The gearhead that turns a robot's tool shaft by belt stands on this part with its output pointing down, and must shift along the belt to tension it. From the gearhead's nominal axis, four arm bosses with M6 threads lie 26 mm along the belt and 44 mm across it, either way; the gearhead has a 64 mm pilot 7 mm high and an 86 mm flange 4 mm thick with eight M4 clearance holes on a 79 mm circle. Its pulley needs the underside of that flange 10 mm above the bosses, the belt pulls with about 0.9 kN, and a neighbouring frame begins 46.3 mm away on the belt's side, with walls 59.8 mm to left and right; the year's batch is 200.

The gearhead's height fixes the thickness at 10 mm, and that is also a sound thread length for M4 in aluminium. So the part is a flat plate milled from 6061 bar, and the gearhead's screws go straight into it.

Tensioning is by four slots, 6.6 mm wide with 5 mm of travel, over the arm's bosses. Slots in the arm would have to be cut into a large casting; here they cost one more pass. Once tight, friction under four M6 screws holds the belt's 0.9 kN.

The plate is 86 mm along the belt, which leaves 3 mm to the neighbouring frame and still 0.8 mm at the end of the slots. Across, it is 110 mm, so each slot keeps over 7 mm of edge. The eight threads start at 22.5°, because a hole on the centreline would lie only 1.5 mm from the edge.

The part in build123d (millimetres):

```python
"""Roll motor plate."""

import math
from typing import NamedTuple
from build123d import *

PITCH = {3: 0.5, 4: 0.7, 5: 0.8, 6: 1.0, 8: 1.25, 10: 1.5, 12: 1.75, 14: 2.0}
TAP_DRILL = {3: 2.5, 4: 3.3, 5: 4.2, 6: 5.0, 8: 6.8, 10: 8.5, 12: 10.2}
CLEARANCE = {3: 3.4, 4: 4.5, 5: 5.5, 6: 6.6, 8: 9.0, 10: 11.0, 12: 14.0, 14: 15.5}
DRILL_POINT = 140
LEAD_IN = 0.5


class Gearhead(NamedTuple):
    pilot: float
    pilot_h: float
    length: float
    flange: float
    flange_t: float
    circle: float
    nose: float
    output: float
    output_circle: float
    centring: float


GEARHEAD = Gearhead(64, 7, 61, 86, 4, 79, 19.5, 40, 31.5, 20)  # output flange to ISO 9409-1-31.5-4-M5
BOSS_Y = 44
MOTOR_PLATE_T, TENSION = 10, 5
ROLL_PLATE = (86, 110)
ROLL_PLATE_SCREWS = 52
FLIP = Rot(180, 0, 0)
STANDING = (Align.CENTER, Align.CENTER, Align.MIN)
HANGING = (Align.CENTER, Align.CENTER, Align.MAX)


def polar(r, angle):
    return r * math.cos(math.radians(angle)), r * math.sin(math.radians(angle))


def ring(circle, count, start=0.0, x=0.0, y=0.0):
    return [(x + u, y + v) for u, v in (polar(circle / 2, start + 360 * k / count) for k in range(count))]


def corners(length, width, x=0.0, y=0.0):
    return [(x + i * length / 2, y + j * width / 2) for i, j in ((1, 1), (-1, 1), (-1, -1), (1, -1))]


def on_top(points, z):
    """Places on a face that looks up."""
    return [Pos(x, y, z) for x, y in points]


def below(points, z):
    """Places on a face that looks down."""
    return [Pos(x, y, z) * FLIP for x, y in points]


class Holes(NamedTuple):
    """Equal holes; each place lies on the face, with its z pointing out of the metal."""
    places: list
    d: float
    depth: float
    tap: int = 0
    thread: float = 0
    sink: float = 0
    sink_depth: float = 0
    blind: bool = False
    ream: float = 0


def tapped(places, m, thread, through=False):
    return Holes(places, TAP_DRILL[m], thread + (0 if through else 3 * PITCH[m]), m, thread, blind=not through)


def disc(d, z0, z1, at=((0, 0),), mode=Mode.ADD):
    with Locations(*on_top(at, min(z0, z1))):
        Cylinder(d / 2, abs(z1 - z0), align=STANDING, mode=mode)


def bore(d, z0, z1, at=((0, 0),), lead=0.0):
    """A bore from its mouth at z0 to its floor at z1."""
    disc(d, z0, z1, at, Mode.SUBTRACT)
    if lead:
        with Locations(*(on_top if z0 > z1 else below)(at, z0)):
            Cone(d / 2, d / 2 + lead, lead, align=HANGING, mode=Mode.SUBTRACT)


def drill(*groups):
    for h in groups:
        with Locations(*h.places):
            if h.thread < h.depth:
                Cylinder(h.d / 2, h.depth, align=HANGING, mode=Mode.SUBTRACT)
            if h.tap or h.ream:
                with Locations((0, 0, 0.5)):
                    Cylinder((h.tap or h.ream) / 2, h.thread + 0.5, align=HANGING, mode=Mode.SUBTRACT)
            if h.blind:
                with Locations((0, 0, -h.depth)):
                    Cone(0, h.d / 2, h.d / 2 / math.tan(math.radians(DRILL_POINT / 2)), align=HANGING, mode=Mode.SUBTRACT)
            if h.sink_depth:
                Cylinder(h.sink / 2, h.sink_depth, align=HANGING, mode=Mode.SUBTRACT)
            elif h.sink:
                Cone(h.d / 2, h.sink / 2, (h.sink - h.d) / 2, align=HANGING, mode=Mode.SUBTRACT)


def oblong(size, radius=4):
    with BuildSketch() as plan:
        RectangleRounded(*size, radius)
    return plan.sketch


GEARHEAD_BOLTS = ring(GEARHEAD.circle, 8, 22.5)
ROLL_PLATE_HOLES = tapped(on_top(GEARHEAD_BOLTS, MOTOR_PLATE_T), 4, MOTOR_PLATE_T, True)


def tension_slots(screws):
    with BuildSketch() as slots:
        with Locations(*corners(screws, 2 * BOSS_Y)):
            SlotCenterToCenter(TENSION, CLEARANCE[6])
    return slots.sketch


size = ROLL_PLATE
screws = ROLL_PLATE_SCREWS
drive = GEARHEAD
holes = ROLL_PLATE_HOLES

with BuildPart() as plate:
    extrude(oblong(size), MOTOR_PLATE_T)
    extrude(tension_slots(screws), MOTOR_PLATE_T, mode=Mode.SUBTRACT)
    bore(drive.pilot, MOTOR_PLATE_T, 0, lead=LEAD_IN)
    drill(holes)

result = plate.part
```
